A small drone camera's case parts down its middle. This is the right half; 50,000 are needed a year. In mm from the tilt axis: x from the joint plane, y rearward, z up.

- The left half's rim runs from y -9 to 14.5 and z -26.5 to -4.5, with a snout forward to y -12 round the lens, whose axis is at z -19.2.
- Circuit boards, 17 wide, fill y -0.5 to 4 and z -24.4 to -8.4. They give off 1 W. The lens barrel is 7 across.
- Four wires leave behind at z -15.5 in a 2.6 mm bundle. A cable tie round it, just inside the rear wall, takes their pull; its head, 5 x 4.7 x 3.6, lies in this half between the case screws.
- Two 1.7 x 6 screws come from the left at y 9.3, z -21.1 and -9.9; their heads bear at x 1.5.
- A fixed lug, 3 thick, stands at the tilt axis. A 1.7 x 8 screw from the left must squeeze this half against it; its tip reaches 4.9 right of the joint.
- The complete camera weighs 10 g and must stay where it is set.

At 10 g, with its weight some 16 mm below the axis, the camera needs at most 0.1 N x 16 mm = 1.6 N mm of friction to stay put. An ear beside the lug and one screw give that. The ear carries a 4.2 mm long boss. The screw goes 3.4 mm into it, of which 1.4 mm is its point, so the full thread holds over 2 mm. That is enough, for a squeeze of 2 N gives the friction: 2 faces x 0.2 x 2 N x 2 mm = 1.6 N mm.

The half is injection moulded in polypropylene with 0.8 mm walls, because mass is short and the camera hangs where it gets knocked. Two ribs on the side wall are notched to take the edges of the boards, so they need no screws.

Openings for barrel, wires and cooling air are all cut from the joint face, so none needs a slide. The vents are 1.5 mm slots that reach 7.5 mm from the joint: three below, two above and two behind, for a draught past the boards. Two bosses take the case screws. Their pilot holes end 7 mm deep, and alone would leave 4.2 mm of solid plastic, 3.8 mm thick, behind the 0.8 mm side wall, which would show sink marks there. Pilot holes 11 mm deep would need core pins eight times as long as they are thick, which bend. So each boss is also cored from the outer side, by an open hole 2.2 mm wide and 4 mm deep. That leaves 0.8 mm of plastic round the hole and 1 mm between it and the pilot hole, and needs no slide. A round stub stands on the outer side.

CAD program (CadQuery, mm):

```python
"""Camera right. The tilt axis lies at y 11.5, z 42; the half is drawn toward +x, and mirrored to -x at the end."""

import math
import cadquery as cq

SKIN = 0.8
RIB_T = 1.1  # at the root
DRAFT = 1.0
FINE_DRAFT = 0.6  # ribs, bosses, bores and long walls
LEAD_IN = 0.3
PILOT_D = 1.35
BOSS_D = 3.6
TILT_Y = 11.5
TILT_Z = 42
LUG_T = 3
TILT_EAR_D = 7
TILT_EAR_T = 1.6
TILT_BOSS_T = 4.2
CASE_HALF, CASE_FRONT, CASE_BACK, CASE_Z, CASE_TOP_Z, CASE_R, CASE_EDGE_R = 12, 2.5, 26, 15.5, 37.5, 5.2, 4
SNOUT_HALF, SNOUT_Y, SNOUT_H, SNOUT_R, OPTIC_Z = 8.4, -0.5, 13, 3, 22.8
BEZEL_D, BEZEL_L, BARREL_D = 9.4, 1.8, 7
STUB_Y, STUB_Z, STUB_D, STUB_OUT = 10.4, 27, 6.6, 2.4
CASE_WIRE_D, CASE_SCREW_Y, CASE_SCREW_ZS = 3, 20.8, (20.9, 32.1)
MODULE_HALF, MODULE_Y, MODULE_T, MODULE_Z, MODULE_H, MODULE_RIB_ZS = 8.5, 11, 4.5, 17.6, 16, (21, 32)
CASE_VENT_W, CASE_VENT_HALF, LOW_VENT_YS, TOP_VENT_YS, REAR_VENT_ZS = 1.5, 7.5, (10, 13, 16), (17, 19.8), (23, 30)
CASE_WIRE_Z = (CASE_Z + CASE_TOP_Z) / 2
CASE_CORE_D, CASE_CORE_L = 2.2, 4  # in the screw bosses, from the outer side
LEFT = (1, 0, 0)
ASTERN = (0, 1, 0)


def tan(degrees):
    return math.tan(math.radians(degrees))


def rectangle(u0, u1, v0, v1):
    """A rectangular sketch between two corners."""
    return cq.Sketch().push([((u0 + u1) / 2, (v0 + v1) / 2)]).rect(u1 - u0, v1 - v0).reset()


def post(at, way, diameter, length, draft=0):
    """A boss or pin from a point along a way; with draft it widens as it goes."""
    at, way = cq.Vector(*at), cq.Vector(*way)
    if draft:
        solid = cq.Solid.makeCone(diameter / 2, diameter / 2 + length * tan(draft), length, at, way)
    else:
        solid = cq.Solid.makeCylinder(diameter / 2, length, at, way)
    return cq.Workplane(obj=solid)


def pilot(at, depth, diameter=PILOT_D):
    """A hole toward +x with a lead-in at its mouth."""
    r = diameter / 2
    return (
        cq.Workplane("XY", origin=at)
        .polyline([(0, 0), (0, r + LEAD_IN / 2), (LEAD_IN, r), (depth, r), (depth, 0)])
        .close()
        .revolve(360, (0, 0, 0), (1, 0, 0))
    )


def case_skin(inset=0):
    """The solid form of one half, from its joint face toward +x; with inset, the room inside its walls."""

    def shell_form(y0, y1, z0, z1, radius, half, edge):
        profile = rectangle(y0 + inset, y1 - inset, z0 + inset, z1 - inset).vertices().fillet(radius - inset)
        return (
            cq.Workplane("YZ")
            .placeSketch(profile)
            .extrude(half - inset, taper=DRAFT)
            .faces(">X")
            .edges()
            .fillet(edge - inset)
        )

    case = shell_form(CASE_FRONT, CASE_BACK, CASE_Z, CASE_TOP_Z, CASE_R, CASE_HALF, CASE_EDGE_R)
    snout = shell_form(SNOUT_Y, CASE_FRONT + 8, OPTIC_Z - SNOUT_H / 2, OPTIC_Z + SNOUT_H / 2,
                       SNOUT_R, SNOUT_HALF, SNOUT_R - 0.6)
    stub = post((CASE_HALF - 2, STUB_Y, STUB_Z), LEFT, STUB_D - 2 * inset, STUB_OUT + 2 - inset, -3)
    return case.union(snout).union(stub)


bezel = (
    cq.Workplane("YZ", origin=(0, SNOUT_Y, OPTIC_Z))
    .polyline([(0.4, 0), (0.4, BEZEL_D / 2), (0.5 - BEZEL_L, BEZEL_D / 2), (-BEZEL_L, BARREL_D / 2 - 0.1), (-BEZEL_L, 0)])
    .close()
    .revolve(180, (0, 0, 0), (1, 0, 0))
)
half = case_skin().union(bezel).cut(case_skin(SKIN))

# tilt ear
ear = (
    rectangle(TILT_Y - TILT_EAR_D / 2, TILT_Y + TILT_EAR_D / 2, CASE_TOP_Z - 0.5, TILT_Z + TILT_EAR_D / 2)
    .vertices(">Y")
    .fillet(3.4)
)
half = (
    half.union(cq.Workplane("YZ", origin=(LUG_T / 2, 0, 0)).placeSketch(ear).extrude(TILT_EAR_T, taper=DRAFT))
    .union(post((LUG_T / 2, TILT_Y, TILT_Z), LEFT, BOSS_D + 0.4, TILT_BOSS_T, -DRAFT))
    .cut(post((LUG_T / 2, TILT_Y, TILT_Z), LEFT, PILOT_D, TILT_BOSS_T))
)

# notched ribs hold the module's boards
wall = cq.Plane(origin=(CASE_HALF - SKIN + 0.3, 0, 0), xDir=(0, 1, 0), normal=(-1, 0, 0))
ribs = (
    cq.Workplane(wall)
    .pushPoints([(MODULE_Y + (MODULE_T - 0.2) / 2, -z) for z in MODULE_RIB_ZS])
    .rect(MODULE_T + 2.8, RIB_T)
    .extrude(4.4, taper=FINE_DRAFT)
)
module = (
    cq.Workplane("XY")
    .box(MODULE_HALF + 0.05, MODULE_T + 0.1, MODULE_H, centered=False)
    .translate((0, MODULE_Y - 0.05, MODULE_Z))
)
half = half.union(ribs).cut(module)

boss_room = case_skin(SKIN / 2)
for z in CASE_SCREW_ZS:
    boss = post((0, CASE_SCREW_Y, z), LEFT, BOSS_D, CASE_HALF - SKIN / 2, FINE_DRAFT).intersect(boss_room)
    half = half.union(boss).cut(pilot((0, CASE_SCREW_Y, z), 7))
    # cores the boss behind the side wall, against sink marks
    half = half.cut(post((CASE_HALF - CASE_CORE_L, CASE_SCREW_Y, z), LEFT, CASE_CORE_D, CASE_CORE_L + 1, FINE_DRAFT))

# Openings in the joint face for the lens barrel, the wires and the cooling air.
half = half.cut(post((0, SNOUT_Y - BEZEL_L - 1, OPTIC_Z), ASTERN, BARREL_D + 0.05, BEZEL_L + 3))
half = half.cut(post((0, CASE_BACK - 2, CASE_WIRE_Z), ASTERN, CASE_WIRE_D, 3))
deep = SKIN + 0.8
upright_vents = (
    cq.Workplane("YZ", origin=(-1, 0, 0))
    .pushPoints([(y, CASE_Z) for y in LOW_VENT_YS] + [(y, CASE_TOP_Z) for y in TOP_VENT_YS])
    .rect(CASE_VENT_W, 2 * deep)
    .extrude(CASE_VENT_HALF + 1, taper=DRAFT)
)
rear_vents = (
    cq.Workplane("YZ", origin=(-1, 0, 0))
    .pushPoints([(CASE_BACK, z) for z in REAR_VENT_ZS])
    .rect(2 * deep, CASE_VENT_W)
    .extrude(CASE_VENT_HALF + 1, taper=DRAFT)
)
half = half.cut(upright_vents).cut(rear_vents)

result = half.mirror("YZ")
```
